Sea water pushes a servo's shaft inward with 240 N (360 N at proof), and this part carries that push from the internal frame to the lid, which must still seat on its own ledge. In mm from the frame's rear face and the output axis, the lid lies at 26; the room above the circuit boards runs from 7.3 up to a roof at 14, whose corners are 9 mm arcs centred at (±6, 5). Two M2 screws come through the frame at (±10.5, 10.3) and stand out 4, and a cable's cores enter through a 10 mm hole in the roof, centred at 17, and must be free to be led out rearward while a board is plugged in. The case is dry, and 400 are needed a year.

The thrust needs a straight strut, and the only free way past the boards is under the roof. I mill the part from 6061-T6, with its section following the roof's arcs at 0.25 clearance and a flat underside 7.7 above the axis.

It is 25.95 long. The missing 0.05 lets the lid reach its ledge first. That is a fine gap for a stack of several parts, so the length has to be gauged.

A slot 10.4 wide lies under the cable's hole and runs out to the rear, so the cores can be led to a board held outside. It leaves two legs of about 42 mm² each, so 240 N makes only 3 MPa, and proof pressure 4.3.

Two M2 threads, 4.6 deep, in the front face take the frame's screws. The slot is cut in the block first, and the section is then milled upright.

CAD program (FreeCAD, mm):

```python
"""Cradle. Lies under the top wall, and passes the water's thrust on the shaft from the motor frame to the lid."""

import math
import FreeCAD as App
import Part
from FreeCAD import Vector

PITCH = {2: 0.4, 2.5: 0.45, 3: 0.5, 4: 0.7, 10: 1}
DRILL_POINT = 140
HEIGHT, LENGTH = 63, 75
AXIS_Z = 42
TOP_V = HEIGHT - AXIS_Z
CAVITY_R = 9
CAVITY_CORNERS = [(-1.5, -28), (1.5, -28), (6, 5), (-6, 5)]  # centres of its four round corners
LID_T = 8
LID_Y = LENGTH - LID_T
GLAND_Y = 58
CRADLE_PLAY = 0.25
CORE_FLOAT = 0.05
FRAME_REAR_Y = 41
M2_THREAD = 4.6
UPPER_SCREWS = [(s * 10.5, 10.3) for s in (-1, 1)]
CRADLE_V, CRADLE_SLOT_W = 7.7, 10.4
CRADLE_L = LID_Y - FRAME_REAR_Y - CORE_FLOAT


def cavity_band(grow, low):
    """The cavity's outline above a height that lies within its upper round corners."""
    x, v = CAVITY_CORNERS[2]
    r = CAVITY_R + grow
    start = math.asin((low - v) / r)
    middle = (start + math.pi / 2) / 2
    low_x, mid_x = x + r * math.cos(start), x + r * math.cos(middle)
    mid_v, top = v + r * math.sin(middle), v + r
    edges = [
        Part.LineSegment(Vector(-low_x, low, 0), Vector(low_x, low, 0)).toShape(),
        Part.Arc(Vector(low_x, low, 0), Vector(mid_x, mid_v, 0), Vector(x, top, 0)).toShape(),
        Part.LineSegment(Vector(x, top, 0), Vector(-x, top, 0)).toShape(),
        Part.Arc(Vector(-x, top, 0), Vector(-mid_x, mid_v, 0), Vector(-low_x, low, 0)).toShape(),
    ]
    return Part.Face(Part.Wire(edges))


def tap_drill_depth(d, thread):
    return thread + 1.5 * PITCH[d] + 0.1


def tapped_hole(d, thread):
    """The room of a tapped hole that goes up from z = 0."""
    drill_r, depth = (d - PITCH[d]) / 2, tap_drill_depth(d, thread)
    point = drill_r / math.tan(math.radians(DRILL_POINT / 2))
    return Part.makeCylinder(d / 2, thread).multiFuse([
        Part.makeCylinder(drill_r, depth),
        Part.makeCone(drill_r, 0, point, Vector(0, 0, depth)),
    ]).removeSplitter()


def cable_way():
    """The cradle's slot under the gland, open to the rear."""
    r = CRADLE_SLOT_W / 2
    z, rear = GLAND_Y - FRAME_REAR_Y, LID_Y - FRAME_REAR_Y + r
    left, right = Vector(-r, CRADLE_V, z), Vector(r, CRADLE_V, z)
    rear_left, rear_right = Vector(-r, CRADLE_V, rear), Vector(r, CRADLE_V, rear)
    edges = [
        Part.Arc(left, Vector(0, CRADLE_V, z - r), right).toShape(),
        Part.LineSegment(right, rear_right).toShape(),
        Part.LineSegment(rear_right, rear_left).toShape(),
        Part.LineSegment(rear_left, left).toShape(),
    ]
    return Part.Face(Part.Wire(edges))


cradle = cavity_band(-CRADLE_PLAY, CRADLE_V).extrude(Vector(0, 0, CRADLE_L))
cradle = cradle.cut(cable_way().extrude(Vector(0, TOP_V - CRADLE_V, 0)))
for x, v in UPPER_SCREWS:
    cradle = cradle.cut(tapped_hole(2, M2_THREAD).translated(Vector(x, v, 0)))

result = cradle.removeSplitter()
Part.show(result)
```
